Two of these hold up the roof of a vehicle's pedestal, which carries the conveyor. Datum: lid surface, centreline and the frame's outer face, in mm.

- The roof's underside, welded on, is at 227. Two posts stand on it at Y ±195, 17 inboard, each loaded with up to 400 N.
- Thin panels cover the outer face and both flanks, which lie at Y ±243.8. M5 panel screws: 13 and 214 high, at Y ±205 on the face and 17.8 inboard on the flanks.
- Lid: M8 threads at Y ±35 and ±95, and a 10 mm dowel at Y 0, all 23.8 inboard. The screws are driven from above.
- A battery, 140 wide, slides out between 21.5 and 191.5 high. At the other end, switches reach Y ±165.

Welding may shift the two frames by 1 mm each. We make 400 a year.

The frame is a folded channel of 3 mm S235: an outer face, two flanks 38 mm deep for the side panels, and a foot turned inward for the lid. It is laser-cut, so the window costs no tool.

The window is 360 mm wide, from 18 to 212 mm high. Battery and switches both pass it, and the sill lies 3.5 mm below the battery. What remains at each side is an angle-shaped column, under the posts. Even through the panel holes it has over 250 mm² for 400 N, less than 2 MPa.

The foot is 310 mm long, with a 3 mm notch at each end, so that bending it does not tear the face beside it. Its holes are slots 2 mm longer than wide, along the vehicle, which takes up the welding error. The dowel's slot is 10.6 mm wide and still places the pedestal sideways.

Clinch nuts take the panel screws, since nobody reaches behind them later.

The model, in CadQuery:

```python
"""End frame."""

import cadquery as cq

CLEAR = {3: 3.4, 4: 4.5, 5: 5.5, 6: 6.6, 8: 9}  # ISO 273 clearance holes
CLINCH = {4: (5.4, 7.9, 2), 5: (6.4, 8.7, 2), 6: (8.7, 11, 4)}  # self-clinching nuts: hole, body, height
PLATE_T = 3
WINDOW_R = 12
PEDESTAL_X, PEDESTAL_Y, PEDESTAL_H, ROOF_T, PANEL_T = 260, 245, 230, 3, 1.2
PANEL_SCREW_X, PANEL_SCREW_Y, PANEL_SCREW_Z = 241, 205, (13, 214)
END_FRAME_X, END_FRAME_Y, END_FRAME_H = PEDESTAL_X - PANEL_T, PEDESTAL_Y - PANEL_T, PEDESTAL_H - ROOF_T
END_FRAME_FLANGE, END_FRAME_FOOT, END_FRAME_WINDOW = 38, 310, (-180, 180, 18, 212)
PEDESTAL_SCREW_X, PEDESTAL_SCREW_Y, DOWEL, WELD_PLAY = 235, (-95, -35, 35, 95), (10, 20, 10), 2


def block(length, width, height, z=0):
    """A box that starts at the flange edge and at height z, centred on y."""
    return cq.Workplane("XY", origin=(-END_FRAME_FLANGE, 0, z)).box(
        length, width, height, centered=(False, True, False)
    )


foot, relief = END_FRAME_FOOT / 2, 2.5 * PLATE_T

# Web with a flange at each side
frame = (
    block(END_FRAME_FLANGE, 2 * END_FRAME_Y, END_FRAME_H)
    .edges("|Z and >X")
    .fillet(2 * PLATE_T)
    .cut(
        block(END_FRAME_FLANGE - PLATE_T, 2 * (END_FRAME_Y - PLATE_T), END_FRAME_H)
        .edges("|Z and >X")
        .fillet(PLATE_T)
    )
)

# Window for the battery to come out through
y0, y1, z0, z1 = END_FRAME_WINDOW
window = (
    cq.Workplane("YZ")
    .center((y0 + y1) / 2, (z0 + z1) / 2)
    .rect(y1 - y0, z1 - z0)
    .extrude(-PLATE_T)
    .edges("|X")
    .fillet(WINDOW_R)
)
frame = frame.cut(window)

# Foot, bent from the web between two reliefs
reliefs = cq.Workplane("YZ").center(0, relief / 2).rect(2 * (foot + PLATE_T), relief).extrude(-PLATE_T)
foot_plate = (
    block(END_FRAME_FLANGE, 2 * foot, relief)
    .edges("|Y and >X and <Z")
    .fillet(2 * PLATE_T)
    .cut(
        block(END_FRAME_FLANGE - PLATE_T, 2 * foot, relief - PLATE_T, z=PLATE_T)
        .edges("|Y and >X and <Z")
        .fillet(PLATE_T)
    )
)
frame = frame.cut(reliefs).union(foot_plate)

# Slots for the pedestal screws and the dowel
for ys, d in ((PEDESTAL_SCREW_Y, CLEAR[8]), ([0], DOWEL[0] + 0.6)):
    frame = frame.cut(
        cq.Workplane("XY")
        .pushPoints([(PEDESTAL_SCREW_X - END_FRAME_X, y) for y in ys])
        .slot2D(d + WELD_PLAY, d)
        .extrude(PLATE_T)
    )

# Clinch nut holes for the panels
web_holes = (
    cq.Workplane("YZ")
    .pushPoints([(s * PANEL_SCREW_Y, z) for s in (-1, 1) for z in PANEL_SCREW_Z])
    .circle(CLINCH[5][0] / 2)
    .extrude(-PLATE_T)
)
flange_holes = (
    cq.Workplane("XZ")
    .pushPoints([(PANEL_SCREW_X - END_FRAME_X, z) for z in PANEL_SCREW_Z])
    .circle(CLINCH[5][0] / 2)
    .extrude(END_FRAME_Y, both=True)
)

result = frame.cut(web_holes).cut(flange_holes)
```
